The mains inlet of a laboratory instrument must stay in place, wired, when the rear cover is taken off. Design what holds it, and shelter its terminals from drips.

Take the base plate's top as zero height, and the cover's inner face as the rear plane. The inlet's flange, 50 × 51.5 mm, bears on the holder in that plane and passes through a window in the cover. Its body is 27 wide, 47 high and 24 deep, centred at height 51. Two M3 screws sit 20 either side of the centre. The base plate, of painted aluminium, ends at the rear plane and offers two M4 threads, 52 in front of it and 20 either side of the middle. A fan begins at height 126.

Pushing in the plug loads the inlet with 60 N. The holder must be earthed through its fixing. Build rate: 150 a year.

One strip of sheet can be foot, face and roof together. I choose 2 mm steel DC01, zinc plated so that it conducts at its screws, laser cut and bent twice. It is 70 wide, which leaves 21 mm of metal on each side of the inlet's window. Paint on the base plate would insulate the foot, so the plate must be masked where the foot lies, 70 × 62, and in both threads before it is painted.

The window measures 27.5 × 47.5, a quarter of a millimetre larger than the body all round. The foot runs 62 forward, 10 past its two screws, and that toe takes the tilt when the plug goes in. The bending is greatest at the screw row: 60 × 51 / (61 × 2² / 6) = 75 MPa, about half of what this steel bears before it yields.

At height 90 the sheet folds forward again into a roof 40 deep. It covers the 24 mm body and the first stretch of the wires, and stays 36 below the fan.

The part in build123d (millimetres):

```python
"""Inlet bracket. Keeps the inlet and its wires on the base plate when the cover comes off, and roofs its terminals.
Here z starts at the bench, so the base plate's top is at z = 49; the rear plane is at y = 380, and forward is -y."""

from build123d import *

PLATE_T = 10
BASE_Z = 39
BASE_TOP = BASE_Z + PLATE_T
REAR_Y = 387
CASE_T = 1.5
EAVE = 5.5
CASE_Y = REAR_Y - EAVE - CASE_T
INLET_Z = 100
INLET_PITCH = 40
BRACKET_W, BRACKET_TOP, BRACKET_FOOT, BRACKET_ROOF, BRACKET_SCREWS = 70, 135, 62, 40, [(-20, 328), (20, 328)]
PARTITION_T = 2
PARTITION_R = 2
CLEAR = {1.6: 1.8, 2: 2.2, 3: 3.4, 4: 4.5, 5: 5.5, 6: 6.6, 8: 9}
HIGH = (Align.CENTER, Align.CENTER, Align.MAX)


def about(centre, points):
    return [(centre[0] + x, centre[1] + y) for x, y in points]


def level(points, z, down=False):
    """Places at one height, facing up or down."""
    return [Location((x, y, z), (180 * down, 0, 0)) for x, y in points]


def hole(d, depth, chamfered=0):
    Cylinder(d / 2, depth, align=HIGH, mode=Mode.SUBTRACT)
    if chamfered:
        Cone(d / 2, d / 2 + chamfered, chamfered, align=HIGH, mode=Mode.SUBTRACT)


def leg_plane(face, a, b, angle, t, r):
    """The plane of the leg beyond a bend that starts on the line a-b of a sheet; it lies to the right of that line, and a positive angle folds it to +z."""
    start, end = face.from_local_coords(a), face.from_local_coords(b)
    middle, along = (start + end) / 2, (start - end).normalized()
    axis = Axis(middle + face.z_dir * (t + r if angle > 0 else -r), along)
    return Plane(axis.position + (middle - axis.position).rotate(Axis((0, 0, 0), along), angle), along, face.z_dir.rotate(Axis((0, 0, 0), along), angle))


def fold(face, a, b, angle, t, r, relief=0):
    """Adds that bend, short of each end by the relief, and gives the leg's plane."""
    start, end = face.from_local_coords(a), face.from_local_coords(b)
    start, end = start + relief * (end - start).normalized(), end - relief * (end - start).normalized()
    edge = Face(Wire.make_polygon([start, end, end + face.z_dir * t, start + face.z_dir * t]))
    revolve(edge, Axis(start + face.z_dir * (t + r if angle > 0 else -r), start - end if angle > 0 else end - start), abs(angle))
    return leg_plane(face, a, b, angle, t, r)


def panel(face, corners, t):
    """Adds a flat stretch of sheet."""
    extrude(Face(Wire.make_polygon([face.from_local_coords(c) for c in corners])), t, dir=face.z_dir)


def strip(width, length):
    return [(-width / 2, 0), (width / 2, 0), (width / 2, length), (-width / 2, length)]


def pierce(face, points, d, t):
    with Locations(*[face.location * Pos(x, y, t) for x, y in points]):
        hole(d, t)


INLET_HOLES = [(-INLET_PITCH / 2, 0), (INLET_PITCH / 2, 0)]
BRACKET_FACE = Plane((0, CASE_Y, 0), (1, 0, 0), (0, -1, 0))

t, r, x = PARTITION_T, PARTITION_R, BRACKET_W / 2
low = BASE_TOP + t + r
with BuildPart() as bracket:
    panel(BRACKET_FACE, [(-x, low), (x, low), (x, BRACKET_TOP), (-x, BRACKET_TOP)], t)
    panel(fold(BRACKET_FACE, (-x, low), (x, low), 90, t, r), strip(BRACKET_W, BRACKET_FOOT - t - r), t)
    panel(fold(BRACKET_FACE, (x, BRACKET_TOP), (-x, BRACKET_TOP), 90, t, r), strip(BRACKET_W, BRACKET_ROOF - t - r), t)
    pierce(BRACKET_FACE, about((0, INLET_Z), INLET_HOLES), CLEAR[3], t)
    with BuildSketch(BRACKET_FACE):
        with Locations((0, INLET_Z)):
            Rectangle(27.5, 47.5)  # IEC C14 inlet with switch
    extrude(amount=t, mode=Mode.SUBTRACT)
    with Locations(*level(BRACKET_SCREWS, BASE_TOP + t)):
        hole(CLEAR[4], t)

result = bracket.part
```
